- Lower half of the gearbox that turns a floor robot's side brush at 130 rpm, 0.15 N m at peak.
- Datum: brush axis, z 0 on the robot's floor plate; all sizes in mm.
- Floor plate: hole 14.4 on the axis; screw bosses for 2.9 screws at (-4, 20) and (-9, -14.5).
- Spindle bush: 6 × 10 × 6, from z -4.2 to 1.8. The brush hangs 14 below the plate, with bristles of 70 radius.
- Gears: three wheels, 22.7 outside, at (0, 0), (-11.9, 7.4) and (-23.7, 14.8). The last two turn on 2 mm pins, and the last one's underside is at z 6.2.
- Motor pinion at (-23, 0.9). A lid with the motor closes the case at z 15.
- Hair, grit and damp below the plate.
- 300,000 a year.

The case holds the bush and one end of both gear pins, so their distances come from a single moulding. Glass-filled nylon keeps them steady when the bristles snag.

The outline is a band round the gear train, with radius 13.7 at its gear ends and 13.4 at the motor. Walls of about 1.9 leave at least 0.3 beside the wheels, after draft. The floor is 1.8 thick.

A boss 14 in diameter goes down through the plate's 14.4 hole. It centres the gearbox on the robot and gives the bush its full 6 mm of length, pressed in by 0.06. The brush's side load acts well below the bush, so that length matters.

The pins are pressed into holes through the floor. The seat at the last gear stands up to z 6.1 and carries that gear at its level. Two lugs with 3.2 holes let long screws clamp lid, case and floor plate together.

CAD program (FreeCAD, mm):

```python
"""Brush case."""

from math import acos, atan2, cos, degrees, dist, radians, sin, tan

import FreeCAD as App
import Part
from FreeCAD import Vector

DRAFT = 0.6
LEAD_IN, PRESS, PIN_PRESS = 0.4, 0.06, 0.02
BOSS_D = 6.2
CLEAR_D = 3.2
CASE_WALL = 1.8
GEAR_PIN_D = 2
BRUSH_STAGE, BRUSH_TRAIN_ANGLES, BRUSH_DEPTH = (0.5, 44, 12), (148, 148, 273), 15
BRUSH_SCREWS = [(-4, 20), (-9, -14.5)]


def polar(r, angle, about=(0, 0)):
    return about[0] + r * cos(radians(angle)), about[1] + r * sin(radians(angle))


BRUSH_AXES = [(0, 0)]
for way in BRUSH_TRAIN_ANGLES:
    BRUSH_AXES.append(polar(BRUSH_STAGE[0] * (BRUSH_STAGE[1] + BRUSH_STAGE[2]) / 2, way, BRUSH_AXES[-1]))


def wrap(*circles):
    """The outline of a band round (centre, radius) circles, listed anticlockwise."""
    ways = [degrees(atan2(b[1] - a[1], b[0] - a[0]) - acos((ra - rb) / dist(a, b))) for (a, ra), (b, rb) in zip(circles, circles[1:] + circles[:1])]
    edges = []
    for k, (at, r) in enumerate(circles):
        to, r_to = circles[(k + 1) % len(circles)]
        sweep = (ways[k] - ways[k - 1]) % 360
        edges.append(Part.makeCircle(r, Vector(*at, 0), Vector(0, 0, 1), ways[k - 1], ways[k - 1] + sweep))
        edges.append(Part.makeLine(Vector(*polar(r, ways[k], at), 0), Vector(*polar(r_to, ways[k], to), 0)))
    return Part.Wire(edges)


def brush_case_plan(inset=0):
    return wrap((BRUSH_AXES[0], 13.7 - inset), (BRUSH_AXES[2], 13.7 - inset), (BRUSH_AXES[3], 13.4 - inset))


def prism(inset, start, end):
    """The case plan, drawn at depth start and carried to end; it narrows by the draft on the way."""
    taper = abs(end - start) * tan(radians(DRAFT))
    near = brush_case_plan(inset).translated(Vector(0, 0, start))
    far = brush_case_plan(inset + taper).translated(Vector(0, 0, end))
    return Part.makeLoft([near, far], True, True)


def disc(d, at, start, end, draft=DRAFT):
    """A round of diameter d at start; it narrows by the draft on the way to end, and widens if that is negative."""
    height = abs(end - start)
    way = 1 if end > start else -1
    return Part.makeCone(d / 2, d / 2 - height * tan(radians(draft)), height, Vector(*at, start), Vector(0, 0, way))


def bore(shape, d, at, mouth, floor, lead=LEAD_IN):
    """Cut a straight hole, down from the mouth, with a lead-in at the mouth."""
    shape = shape.cut(Part.makeCylinder(d / 2, mouth - floor, Vector(*at, floor)))
    return shape.cut(Part.makeCone(d / 2, d / 2 + lead, lead, Vector(*at, mouth - lead)))


case = prism(0, 0, BRUSH_DEPTH)
case = case.multiFuse([disc(BOSS_D + 0.6, at, 0, BRUSH_DEPTH) for at in BRUSH_SCREWS]).removeSplitter()
case = case.cut(prism(CASE_WALL + 0.1, BRUSH_DEPTH, CASE_WALL))
for at in BRUSH_SCREWS:
    case = case.cut(disc(CLEAR_D, at, 0, BRUSH_DEPTH, -DRAFT))
case = case.fuse(disc(14, (0, 0), 0, -4.2)).removeSplitter()
case = bore(case, 10 - PRESS, (0, 0), CASE_WALL, -4.2)  # sintered bush 6 x 10 x 6
case = case.fuse(disc(4.8, BRUSH_AXES[2], CASE_WALL, 6.1)).removeSplitter()
case = bore(case, GEAR_PIN_D - PIN_PRESS, BRUSH_AXES[1], CASE_WALL, 0, lead=0.2)
case = bore(case, GEAR_PIN_D - PIN_PRESS, BRUSH_AXES[2], 6.1, 0, lead=0.2)

result = case.removeSplitter()
Part.show(result)
```
